- Job: the rotating top of an outrunner motor. It joins shaft, magnet ring and propeller, and must also cool the windings.
- Datum: the upper bearing's top face, z up the axis.
- Bearing inner ring: 10 mm bore, 13.8 mm outside, top at z = 0.
- Shaft: 10.005 mm in the bearing, 10.04 mm from z = 0.5 up; its 14 mm head rests at z = 9.
- Steel ring: 70 mm outside, 66.8 mm bore, top at z = 3. The magnets inside it end at z = 0.
- Windings: up to z = 2.5, from radius 19.5 to 29.5 mm. The 62 mm stator core, the tube that carries it and the bearing's outer ring stand still and end at z = 0.
- Propeller: seats at z = 9 with four M3 screws on a 31 mm circle, at 60, 120, 240 and 300°, reaching 6 mm down. Motors of the other hand use 29 mm.
- Loads: 114 N lift and 3 N m at 6,000 rpm.
- Balance: to 0.5 g mm. Rain falls on it.
- 200 a year.

The cap is turned from 7075, so bore, ring seat and propeller face run true to one axis. The fan, pockets and screw holes are then milled.

The 10 mm bore grips the shaft over 8 mm with 0.04 mm of interference. A 13 mm nose bears on the inner ring only. A 66.75 mm spigot centres the steel ring, which is bonded on. The recess over the windings ends at z = 3.5, 1 mm above them.

Twelve channels, 8 mm wide, run outward under a closed roof. They throw air out at the rim through 12 x 8 x 2.5 = 240 mm², while the roof sheds rain.

A 37 mm boss carries the propeller and gives its M3 screws thread down to z = 1. Each vane has a 4 mm pocket, 2 mm deep, for balancing putty, so no metal has to be drilled away.

The model, in CadQuery:

```python
"""Bell cap. The solid's z = 0 is the upper bearing's top face; the constants ending in _Z count from 34 mm below it."""

from math import cos, radians, sin
import cadquery as cq

LEAD_IN = 0.5
POD_D = 70
BEARING_BORE = 10
STATOR_Z = 19
STATOR_D = 62
STATOR_H = 15
STATOR_TOP = STATOR_Z + STATOR_H
AIR_GAP = 0.4
MAGNET_T = 2
BOND = 0.05
RING_BORE, RING_H = STATOR_D + 2 * (AIR_GAP + MAGNET_T), 18
CAP_RIM_Z, CAP_CONE_Z, CAP_TOP_Z, CAP_BOSS_D, CAP_RECESS_Z, CAP_NOSE_H = 41, 41.5, 43, 37, 37.5, 1
VANES, FAN_W, FAN_R, FAN_TOP_Z = 12, 8, 23.5, 39.5  # channels under the bell's roof are a fan that draws air through the stator
PUTTY_D, PUTTY_DEPTH, PUTTY_R = 4, 2, 28.5  # a pocket in each vane takes up to 1.4 g mm of balancing putty
RING_SEAT_D = 13  # what bears on a bearing's inner ring
CW, CCW = -1, 1
HUB_CIRCLES, HUB_SCREW_ANGLES = {CW: 31, CCW: 29}, (60, 120, 240, 300)  # a propeller screws only to a motor of its own hand


def polar(radius, angles):
    return [(radius * cos(radians(a)), radius * sin(radians(a))) for a in angles]


HUB_SPOTS = {hand: polar(circle / 2, HUB_SCREW_ANGLES) for hand, circle in HUB_CIRCLES.items()}
FAN_ANGLES = range(0, 360, 360 // VANES)
PUTTY_SPOTS = polar(PUTTY_R, [angle + 180 / VANES for angle in FAN_ANGLES])


def half_section(points, plane="XZ"):
    """The half section of a turned piece."""
    return cq.Workplane(plane).polyline(points).close()


CAP_H = CAP_TOP_Z - STATOR_TOP
CAP_SPIGOT_D, CAP_SPIGOT_H = RING_BORE - BOND, STATOR_Z + RING_H - STATOR_TOP
CAP_RECESS_D = STATOR_D + 2 * AIR_GAP
hand = CW

spigot, rim, boss, bore, recess = CAP_SPIGOT_D / 2, POD_D / 2, CAP_BOSS_D / 2, BEARING_BORE / 2, CAP_RECESS_D / 2
edge, cone, roof = (z - STATOR_TOP for z in (CAP_RIM_Z, CAP_CONE_Z, CAP_RECESS_Z))
section = [(bore, 0), (RING_SEAT_D / 2, 0), (RING_SEAT_D / 2, CAP_NOSE_H), (boss, CAP_NOSE_H), (boss, roof), (recess, roof), (recess, 0), (spigot - LEAD_IN, 0), (spigot, LEAD_IN),
           (spigot, CAP_SPIGOT_H), (rim, CAP_SPIGOT_H), (rim, edge - 1), (rim - 1, edge), (boss, cone), (boss, CAP_H), (bore + LEAD_IN, CAP_H), (bore, CAP_H - LEAD_IN)]

fan = (
    cq.Workplane("XY")
    .polarArray((FAN_R + POD_D) / 2, 0, 360, VANES)
    .slot2D(POD_D - FAN_R + FAN_W, FAN_W)
    .extrude(FAN_TOP_Z - STATOR_TOP)
)
putty_pockets = cq.Workplane("XY").pushPoints(PUTTY_SPOTS).circle(PUTTY_D / 2).extrude(roof + PUTTY_DEPTH)
hub_holes = cq.Workplane("XY").pushPoints(HUB_SPOTS[hand]).circle(3 / 2).extrude(CAP_H)

result = (
    half_section(section)
    .revolve(360, (0, 0, 0), (0, 1, 0))
    .cut(fan)
    .cut(putty_pockets)
    .cut(hub_holes)
)
```
